Design the cover of a motor's terminal box, which also carries the main plug.

The box has a flat rim, 150 by 108 outside and 134 by 90 inside, with a rubber gasket on it and four M5 threads 137 by 96 apart. The plug housing is bought. It stands in the middle of the lid on a gasket of 113 by 43, needs an opening of 84 by 35, and is held by four M4 screws, 103 by 32 apart. They reach about 6 into the lid.

People push and pull the plug by hand, so the lid must not flex and open either gasket. Water that creeps along a screw must not get in either (IP54). The lid has to conduct, since it is part of the earthed casing. It is painted and lies on rubber, so its earth comes through the M5 screws: under each head a toothed washer, 10 across, bites through the paint.

I die-cast it in A380, which conducts and gives the window, the bosses and the raised middle in one shot.

A flat plate would be either heavy or soft. So the edge is 4 thick where the M5 screws clamp it, and the middle is raised to 8 and hollowed from below to a wall of 2.5. The raised panel, 140 by 100, has sloping sides that stiffen it and gives the plug's gasket one level face.

The M4 screws reach about 6 in, so their threads are 8 deep, far more than the wall. Four bosses therefore hang down to 4 below the lid's underside. Their holes are blind with about 2 left at the bottom, so no water can follow a screw inside. They stand within the box's opening and clear its rim.

The outside is 152 by 110, just over the rim all round. After casting, only the four threads are cut. Straight walls in the window and the M5 holes would drag on the die, so both have 1.5° of draft. They are to size at the top, under the plug's gasket and the toothed washers, and widen toward the underside by 0.1 a side at most.

The model, in build123d:

```python
"""Box lid."""

from math import radians, tan
from build123d import *

PITCH = {3: 0.5, 4: 0.7, 5: 0.8, 6: 1, 8: 1.25, 10: 1.5, 14: 1, 16: 1.5, 20: 1.5}
TAP_DRILL = {3: 2.5, 4: 3.3, 5: 4.2, 6: 5, 8: 6.8, 10: 8.5, 14: 13, 16: 14.5, 20: 18.5}
CLEAR = {3: 3.4, 4: 4.5, 5: 5.5, 6: 6.6, 8: 9}
DRAFT = 1.5
CAST_WALL = 2.5
BOX_SIZE = (140, 96)
BOX_WALL = 3
LID_SCREWS = (137, 96)
POST_D = 9
LID_SIZE, LID_R, LID_T, LID_H, PANEL_SIZE, PANEL_CORNER = (152, 110), 7, 4, 8, (140, 100), 15
LID_THREAD, LID_BOSS_Z = 8, -4  # blind threads for the connector
PLUG_HOLES = (103, 32)
PLUG_CUTOUT = (84, 35)
DOWN = (Align.CENTER, Align.CENTER, Align.MAX)


def corners(size, x=0, y=0):
    return [(x + i * size[0] / 2, y + j * size[1] / 2) for i, j in ((1, 1), (-1, 1), (-1, -1), (1, -1))]


def lean(height, angle=DRAFT):
    return height * tan(radians(angle))


def outline(points, plane=Plane.XY):
    """A closed outline; a third number rounds that corner."""
    with BuildSketch(plane) as sketch:
        Polygon(*[p[:2] for p in points], align=None)
        for p in points:
            if len(p) > 2:
                fillet(sketch.vertices().sort_by_distance((p[0], p[1], 0))[0], p[2])
    return sketch.sketch


def half_section(points):
    """The half section (radius, z) of a round piece."""
    return outline(points, Plane.XZ)


def octagon(size, corner, radius, z=0):
    """A rectangle with cut and rounded corners."""
    x, y = size[0] / 2, size[1] / 2
    quarter = [(x, y - corner), (x - corner, y)]
    half = quarter + [(-a, b) for a, b in reversed(quarter)]
    return outline([(a, b, radius) for a, b in half + [(-a, -b) for a, b in half]], Plane.XY.offset(z))


def drafted(sketch, height, angle=DRAFT):
    """A sketch drawn up or down by height, narrowing by the angle."""
    with BuildPart() as prism:
        extrude(sketch, abs(height), dir=(0, 0, 1), taper=angle)
        if height < 0:
            mirror(about=Plane.XY.offset(sketch.face().center().Z), mode=Mode.REPLACE)
    return prism.part


def tapped(d, depth):
    """A blind tapped hole down from z = 0, with the rest of its drilled hole."""
    r, end = TAP_DRILL[d] / 2, depth + 2 * PITCH[d]
    with BuildPart() as hole:
        revolve(half_section([(0, 0), (d / 2, 0), (d / 2, -depth), (r, -depth), (r, -end), (0, -end - lean(r, 20))]), Axis.Z)
    return hole.part


def lid_openings():
    """Drawn at z = 0, and wider there, so that the draft brings each to size at its top."""
    with BuildSketch() as openings:
        RectangleRounded(*[s + 2 * lean(LID_H) for s in PLUG_CUTOUT], 3.5 + lean(LID_H))
        with Locations(*corners(LID_SCREWS)):
            Circle(CLEAR[5] / 2 + lean(LID_T))
    return openings.sketch


def lid_recess():
    with BuildPart() as recess:
        add(drafted(octagon([s - 2 * BOX_WALL for s in BOX_SIZE], PANEL_CORNER - 2, 3), LID_H - CAST_WALL, 10))
        fillet(recess.faces().sort_by(Axis.Z)[-1].edges(), 1.5)
    return recess.part


def box_lid_casting():
    with BuildPart() as lid:
        with BuildSketch():
            RectangleRounded(*LID_SIZE, LID_R)
        extrude(amount=LID_T, taper=3)
        fillet(lid.faces().sort_by(Axis.Z)[-1].edges(), 1.5)
        extrude(octagon(PANEL_SIZE, PANEL_CORNER, 4, LID_T), LID_H - LID_T, taper=10)
        fillet(lid.faces().sort_by(Axis.Z)[-1].edges(), 1.5)
        add(lid_recess(), mode=Mode.SUBTRACT)
        with Locations(*[(x, y, LID_H - CAST_WALL) for x, y in corners(PLUG_HOLES)]):
            Cone(POST_D / 2 - 0.5, POST_D / 2, LID_H - CAST_WALL - LID_BOSS_Z, align=DOWN)
        extrude(lid_openings(), LID_H, taper=DRAFT, mode=Mode.SUBTRACT)
    return lid.part


with BuildPart() as lid:
    add(box_lid_casting())
    with Locations(*[(x, y, LID_H) for x, y in corners(PLUG_HOLES)]):
        add(tapped(4, LID_THREAD), mode=Mode.SUBTRACT)

result = lid.part
```
